- Drives the large gear of a slow welding spindle.
- The mating gear has 72 teeth, module 3, 20° pressure angle, is 40 mm wide and turns 144 mm away. The ratio must be 3:1.
- It sits on a reducer shaft 32 mm in diameter, which projects 39 mm from a 40 mm shoulder. The shaft has a 10 × 8 × 32 mm round-ended key, sunk 5 mm.
- An end washer with an M12 screw in the shaft's end must clamp the pinion against the shoulder.
- Torque 150 N m rated, 230 N m at peak, in both directions, at up to 24 rpm.
- Greased, inside a closed headstock.
- Make 20 a year.

A 3:1 ratio with 72 teeth gives 24 teeth, and at module 3 the pitch radius is 36 mm. At peak the teeth carry 230 / 0.036 = 6.4 kN. With a width of 40 mm and a form factor of 0.337, the root stress is 6,390 / (40 × 3 × 0.337) = 158 MPa. 42CrMo4 takes that with a good margin, also when the load reverses.

The blank is turned, the teeth are hobbed and the keyway is broached through. The teeth are 0.12 mm thin, so that the pair can't bind at a fixed centre distance.

At 40 mm the pinion is 1 mm longer than the shaft, so the washer clamps the gear and not the shaft's end.

The key bears over 3 × 22 mm, which gives 142 MPa at rated torque and 218 MPa at peak. A C45 key yields at 340 MPa or more, so it holds.

The tooth flanks are the tightest spot. At rated torque the teeth carry 4,170 N, and the pressure at the pitch point is 190 × 2.49 × √(4,170 / (40 × 72) × 4/3) = 657 MPa; at peak it is 814 MPa. At 300 HB, 42CrMo4 endures about 750 MPa without pitting, and about 1,200 MPa for short peaks. Soft-annealed steel would pit, so the blank must be ordered quenched and tempered to about 300 HB, which can still be hobbed and broached.

The model, in CadQuery:

```python
"""Pinion."""

import math
import cadquery as cq

SMALL_KEY_WIDTH, SMALL_KEY_HUB_DEPTH = 10, 3.3  # DIN 6885 A
MODULE = 3
PINION_TEETH = 24
GEAR_W = 40
BACKLASH = 0.12
REDUCER_SHAFT = 32


def gear_blank(teeth, bore, edge=0.5):
    return (
        cq.Workplane("XY")
        .circle(MODULE * (teeth + 2) / 2)
        .circle(bore / 2)
        .extrude(GEAR_W)
        .faces("|Z")
        .edges()
        .chamfer(edge)
    )


def tooth_gaps(teeth):
    """Involute gaps of 20 degrees; a tooth stands on +x."""
    pitch_r, pressure = MODULE * teeth / 2, math.radians(20)
    base_r, root_r, out_r = pitch_r * math.cos(pressure), pitch_r - 1.25 * MODULE, pitch_r + 1.1 * MODULE

    def flank(r):
        roll = math.acos(min(base_r / r, 1))
        half = (math.pi * MODULE / 2 + BACKLASH) / (2 * pitch_r) + math.tan(roll) - roll - math.tan(pressure) + pressure
        return (r * math.cos(half), r * math.sin(half))

    curve = [flank(base_r + (out_r - base_r) * k / 5) for k in range(6)]
    mirrored = [(x, -y) for x, y in reversed(curve)]
    foot_x, foot_y = flank(root_r)
    gap = (
        cq.Workplane("XY")
        .moveTo(foot_x, foot_y)
        .lineTo(*curve[0])
        .spline(curve[1:], includeCurrent=True)
        .lineTo(out_r + 1, 0)
        .lineTo(*mirrored[0])
        .spline(mirrored[1:], includeCurrent=True)
        .lineTo(foot_x, -foot_y)
        .close()
        .extrude(GEAR_W)
        .val()
    )
    return (
        cq.Workplane("XY")
        .polarArray(0, 180 / teeth, 360, teeth)
        .eachpoint(lambda loc: gap.moved(loc))
    )


def keyway(width, hub_depth, bore):
    return cq.Workplane("XY").box(bore / 2 + hub_depth, width, GEAR_W, centered=(False, True, False))


result = (
    gear_blank(PINION_TEETH, REDUCER_SHAFT)
    .cut(tooth_gaps(PINION_TEETH))
    .cut(keyway(SMALL_KEY_WIDTH, SMALL_KEY_HUB_DEPTH, REDUCER_SHAFT))
)
```
